A driven cart wheel runs between two bearings that hang under a steel pad. One housing should serve both sides. Datum: the shaft's axis and the bearing's wheel-side face.

- Bearing 22212: 60 x 110 x 28 mm. One of each pair is located, the other floats 1 mm each way; the covers' spigots decide which.
- The pad's underside is 110 mm above the axis. It has two M16 threads 210 mm apart along the cart, and a 10 mm dowel midway, all three 10 mm behind the datum.
- Toward the wheel, an 80 x 100 x 10 mm lip seal runs on a land from 2 to 23 mm before the datum. The wheel's hub, 124 mm across, ends at 23 mm, and the tyre's side is at 28 mm.
- Away from the wheel, a 148 mm cover seats 38 mm behind the datum, with four M8 screws on a 130 mm circle.
- Load, with the gearbox's torque reaction: up to 25 kN up and 13 kN along the cart.
- Regreasing from outside; 50 mm floor clearance with the axis at 150 mm.
- 240 a year.

The wheel pushes the housing up against its pad, so the bolts don't carry its weight. What counts is a stiff ring, a broad foot and a true bore. At 240 a year I cast it in ductile iron, which stands the shocks of floor joints better than grey iron.

The ring is 150 mm across, 20 mm thick round the bearing, and broad enough for the cover's M8 threads. It runs straight up into a foot 260 mm long and 25 mm thick under the bolt heads. A parting in the middle of the 56 mm width, with 1° of draft each way, lets the pattern out.

The sole is milled and drilled first, and the bore is turned from it. A shoulder 5 mm high stops the bearing; in front of it lie the seal's 100 mm seat and a small lip that holds the seal. Spot faces seat the bolts, and a nipple below feeds the bearing.

The model, in OpenSCAD:

```openscad
// Bearing housing. z runs away from the wheel on the shaft's axis; z = 0 is the housing's wheel-side face, 18 mm before the datum. The sole looks along +y.

$fn = 192;
eps = 0.1;

CLEAR_16 = 17.5;  // ISO 273, medium
LEAD = 1;  // lead-in chamfer of turned pieces
ROLLER = [60, 110, 28];
H7 = 0.02;
SEAL = [80, 100, 10];
HOUSING_W = 56;
HOUSING_D = 150;
HOUSING_H = 110;
HOUSING_MOUTH = [98, 2];
HOUSING_LIP = [92, 4];
BEARING_IN = 18;
FOOT_L = 260;
FOOT_T = 25;
FOOT_BOLTS = 210;
SPOT_D = 32;
SPOT_DEPTH = 1.5;
DOWEL = [10, 24];
NIPPLE_SEAT = 14;
COVER_PCD = 130;
COVER_TAP = 18;
NIPPLE_AT = BEARING_IN + ROLLER[2] / 2;
FILLET = 7;
DRAFT = 1;  // degrees, both ways from the parting


function arc(centre, r, from, to, n) =
    [for (i = [0:n]) let (a = from + (to - from) * i / n) centre + r * [cos(a), sin(a)]];

// Outline of ring, web and foot, drawn in by inset everywhere but at the sole.
function outline(inset) =
    let (
        ring = HOUSING_D / 2,
        shelf = HOUSING_H - FOOT_T - SPOT_DEPTH,
        foot = FOOT_L / 2,
        n = 24
    )
    concat(
        [[foot - inset, HOUSING_H], [-foot + inset, HOUSING_H]],
        arc([-foot + FILLET, shelf + FILLET], FILLET - inset, 180, 270, n),
        arc([-ring - FILLET, shelf - FILLET], FILLET + inset, 90, 0, n),
        arc([0, 0], ring - inset, 180, 360, 4 * n),
        arc([ring + FILLET, shelf - FILLET], FILLET + inset, 180, 90, n),
        arc([foot - FILLET, shelf + FILLET], FILLET - inset, 270, 360, n)
    );


// Ring, web and foot, still without the bore, parted in the middle.
module housing_blank() {
    inset = HOUSING_W / 2 * tan(DRAFT);
    face = outline(inset);
    parting = outline(0);
    n = len(parting);
    polyhedron(
        points = concat(
            [for (p = face) [p[0], p[1], 0]],
            [for (p = parting) [p[0], p[1], HOUSING_W / 2]],
            [for (p = face) [p[0], p[1], HOUSING_W]]
        ),
        faces = concat(
            [[for (i = [0:n - 1]) i]],
            [for (k = [0, n], i = [0:n - 1])
                let (j = (i + 1) % n) [k + i, k + n + i, k + n + j, k + j]],
            [[for (i = [n - 1:-1:0]) 2 * n + i]]
        )
    );
}

module housing_bore() {
    seat = (ROLLER[1] + H7) / 2;
    rotate_extrude()
        polygon([
            [0, -1],
            [HOUSING_MOUTH[0] / 2, -1],
            [HOUSING_MOUTH[0] / 2, HOUSING_MOUTH[1]],
            [HOUSING_LIP[0] / 2, HOUSING_MOUTH[1]],
            [HOUSING_LIP[0] / 2, HOUSING_LIP[1]],
            [SEAL[1] / 2, HOUSING_LIP[1]],
            [SEAL[1] / 2, BEARING_IN],
            [seat, BEARING_IN],
            [seat, HOUSING_W - LEAD],
            [seat + LEAD, HOUSING_W],
            [seat + LEAD, HOUSING_W + 1],
            [0, HOUSING_W + 1]
        ]);
}

// A round along +y, starting at point.
module round_y(point, d, h) {
    translate(point) rotate([-90, 0, 0]) cylinder(d = d, h = h);
}


difference() {
    housing_blank();
    housing_bore();

    // cover's tapped holes
    for (a = [45:90:315])
        rotate([0, 0, a])
            translate([COVER_PCD / 2, 0, HOUSING_W - COVER_TAP])
                cylinder(r = 4, h = COVER_TAP + eps);

    // foot bolts and their spot faces
    for (s = [1, -1]) {
        round_y([s * FOOT_BOLTS / 2, HOUSING_H - FOOT_T - eps, HOUSING_W / 2], CLEAR_16, FOOT_T + 2 * eps);
        round_y([s * FOOT_BOLTS / 2, HOUSING_H - FOOT_T - 10, HOUSING_W / 2], SPOT_D, 10);
    }

    // dowel in the sole
    dowel_depth = DOWEL[1] / 2 + 3;
    round_y([0, HOUSING_H - dowel_depth, HOUSING_W / 2], DOWEL[0], dowel_depth + eps);

    // grease nipple
    nipple_y = SPOT_DEPTH - HOUSING_D / 2;
    round_y([0, nipple_y - eps, NIPPLE_AT], 6, HOUSING_D / 4 + eps);
    round_y([0, nipple_y - 5, NIPPLE_AT], NIPPLE_SEAT, 5);
}
```
